The screen on our printer's cabinet tilts on two friction hinges. Each hinge's foot is screwed down through a 1.2 mm deck and the 1.2 mm top flange of a cabinet side, which are too thin to hold a thread. Something has to go underneath.

Work from the inside corner where side panel and flange meet; its bend radius is 1.2 mm. The flange is 20 mm wide. Two M3 screws come down 7.8 mm from the panel's inner face, 25.5 mm apart, and reach 3.1 mm below the flange. The cabinet's back panel stands 20.5 mm from the midpoint between the screws.

A person who leans on the screen puts about 6 N m on one hinge, which pulls on a screw with some 240 N. The cabinet is welded and then powder-coated. 400 a year.

The screws need thread, and the pull needs a way into the side panel. A small angle gives both: 3 mm S235, laser-cut, bent once, drilled and tapped, and welded into the corner before coating.

At 3 mm, an M3 thread has six turns; in the 1.2 mm flange it would have little more than two. The screws reach 3.1 mm, so they use the full thickness.

Both legs are 22 mm. One lies under the flange, and the other runs down the side panel, so that a tilting load goes into the panel and doesn't just bend the flange. The angle's 6 mm outer radius clears the panel's bend, and both legs lie flat. The threads at 7.8 mm fall just beyond the angle's own bend: their edge is 0.3 mm past it. Holes cut there in the flat would be pulled out of shape, so they are drilled 2.5 mm and tapped after bending. Both threads are plugged for the coating, as powder would clog them.

It is 34 mm long. That leaves 4.25 mm of metal beyond each screw's centre and 3.5 mm to the back panel.

The part in CadQuery (millimetres):

```python
"""Hinge doubler."""

import cadquery as cq

SHEET = 1.2
CABINET_W = 370
SCREEN_W = 334
HINGE_FOOT_X = 9
HINGE_FOOT_YS = (-9.5, 16)
DOUBLER_T, DOUBLER_L, DOUBLER_LEG = 3, 34, 22  # a tapped angle under each hinge's foot

HALF = CABINET_W / 2
HOLE_X = HALF - SHEET - (SCREEN_W / 2 + HINGE_FOOT_X)
HOLES = [(HOLE_X, y - sum(HINGE_FOOT_YS) / 2) for y in HINGE_FOOT_YS]


def make_hinge_doubler():
    t, leg = DOUBLER_T, DOUBLER_LEG
    return (
        cq.Workplane("XZ")
        .polyline([(0, 0), (leg, 0), (leg, -t), (t, -t), (t, -leg), (0, -leg)])
        .close()
        .extrude(DOUBLER_L / 2, both=True)
        # a square bend of inner radius t
        .edges(cq.selectors.NearestToPointSelector((0, 0, 0)))
        .fillet(2 * t)
        .edges(cq.selectors.NearestToPointSelector((t, 0, -t)))
        .fillet(t)
        .copyWorkplane(cq.Workplane("XY"))
        .pushPoints(HOLES)
        .hole(3, t)
    )


result = make_hinge_doubler()
```
